An axle must hang 100 mm below a cart's frame rail. Four of these pieces bridge the gap, two for each axle, so 80 are needed a year.

Datum: the middle of the axle's seat, z up, x along the cart.

- Above: a steel rail, 30 mm wide, running along x with its underside at z = 100.
- Below: a flat seat at least 35 mm long in x and 50 mm wide in y. Two M8 screws come up through it at y = ±12 and end in lock nuts, which a spanner must reach from the cart's side.
- A ballast block leaves 33 mm of room in x from the screws' line.
- Load: 1.5 kN up from the axle, and 330 N fore and aft in a hard stop. At the driven axle both come from where the tyre meets the floor, 42 mm in x from the screws' line and 190 mm below the seat.
- Fingers reach in here during service.

A slice of box section does the whole job: the top wall is welded to the rail, the bottom wall takes the axle, and the open sides let a spanner in to the nuts. I saw 50 mm lengths from 60 x 100 x 6 mm section in S235. Nothing has to be bent or built up, and 60 mm keeps 3 mm clear of the ballast.

Only the bottom wall is drilled, with two 9 mm holes.

With 1.5 kN in its middle, the bottom wall spans 54 mm between the side walls. They are no thicker and clamp its ends only in part, so I take it as hinged there: 1,500 x 54 / 4 = 20.3 N·m. The holes leave 32 mm of its 50 mm width, a modulus of 192 mm³ and 105 MPa. Under the driven axle the load comes 42 mm to one side. The seat then bears on the edge of the wall's flat, 18 mm from the screws, and bends the wall by 11.3 N·m at the holes.

A hard stop asks more of the driven axle's hangers. It twists the seat by 330 N x 190 mm = 62.7 N·m, and half of that, 31.4 N·m, bends the bottom wall at the holes: 163 MPa. If the full 1.5 kN came in the same stop, that would make 42.7 N·m and 222 MPa, just under the 235 MPa at which S235 yields. The stop also bends each side wall by 165 N x 47 mm, or 26 MPa. So the section holds, but its bottom wall has little to spare. Tumbling takes off the saw's burrs.

CAD program (OpenSCAD, mm):

```openscad
/* Axle hanger. */

$fn = 96;

eps = 0.01;

CLEAR_8 = 9;

HANGER_W = 60;
HANGER_H = 100;
HANGER_WALL = 6;
HANGER_CORNER = 12;
HANGER_L = 50;
HANGER_BOLT = 12;

module hanger_outline() {
    translate([-HANGER_W / 2, 0])
        offset(r = HANGER_CORNER)
            offset(delta = -HANGER_CORNER)
                square([HANGER_W, HANGER_H]);
}

module hanger() {
    difference() {
        rotate([90, 0, 0])
            linear_extrude(height = HANGER_L, center = true)
                difference() {
                    hanger_outline();
                    offset(delta = -HANGER_WALL) hanger_outline();
                }

        for (s = [-1, 1])
            translate([0, s * HANGER_BOLT, -eps])
                cylinder(d = CLEAR_8, h = HANGER_WALL + 2 * eps);
    }
}

hanger();
```
